The upright on the hinge side of a mesh guard door carries the whole door: 17 kg, 705 mm wide, and at times a person leaning 300 N on the far edge. With heights from the door's foot, it joins a foot rail of 35 mm square tube in a flush corner, ends under a flat top bar 35 mm wide whose underside is at 1,847 mm, and takes two hinge flags, each 38 mm tall, that start at 185 and 1,740 mm; the wire mesh laps 10 mm over its outer face. We make 60 doors a year for indoor welding bays.

Tube to match the foot rail makes the corner simple, so this is 35 mm square tube in S235, sawn to 1,847 mm. The foot is mitred to meet the rail. The top is cut square, because the flat bar lies across it and closes it.

The hinges are 1,555 mm apart. Door and person pull on each with (17 x 9.81 x 0.35 + 300 x 0.7) / 1.555 = 173 N. The flat top bar bends too easily to keep the door square, so the foot corners must do it. With no help counted from the mesh or the far upright, the whole couple, 173 x 1.555 = 269 N m, bends the tube from the lower hinge to the foot: about 87 MPa at a 2.5 mm wall, where S235 yields at 235 MPa. The wall is thus set by welding the hinge flags and mesh to it without burning through, not by load.

There is one drilled hole, Ø5, in the face toward the door's middle, 100 mm above the foot. Powder coating follows once the door is welded.

The part in CadQuery (millimetres):

```python
"""Hinge stile. It is drawn lying down: x runs up from the door's foot, and z points away from the door's middle."""

import cadquery as cq

GUARD_GAP = 115
FRAME = 35
FRAME_T = 2.5
FRAME_R = 4
DOOR_TOP = 1968
DOOR_CAP_T = 6

FRAME_TUBE = (FRAME, FRAME_T, FRAME_R)
DOOR_STILE_L = DOOR_TOP - DOOR_CAP_T - GUARD_GAP
section = FRAME_TUBE
length = DOOR_STILE_L
along, d = 100, 5

size, wall, r = section
inner = size - 2 * wall

bore = cq.Workplane("YZ").rect(inner, inner).extrude(length).edges("|X").fillet(r - wall)
tube = cq.Workplane("YZ").rect(size, size).extrude(length).edges("|X").fillet(r).cut(bore)

# 45 degree mitre at the foot, longest on the +z side
mitre = (
    cq.Workplane("XZ")
    .polyline([(-1, size / 2 + 1), (size + 1, -size / 2 - 1), (-1, -size / 2 - 1)])
    .close()
    .extrude(size, both=True)
)

# hole through the -z wall only
hole = cq.Workplane("XY", origin=(along, 0, -size / 2)).circle(d / 2).extrude(wall + 0.5)

result = tube.cut(mitre).cut(hole)
```
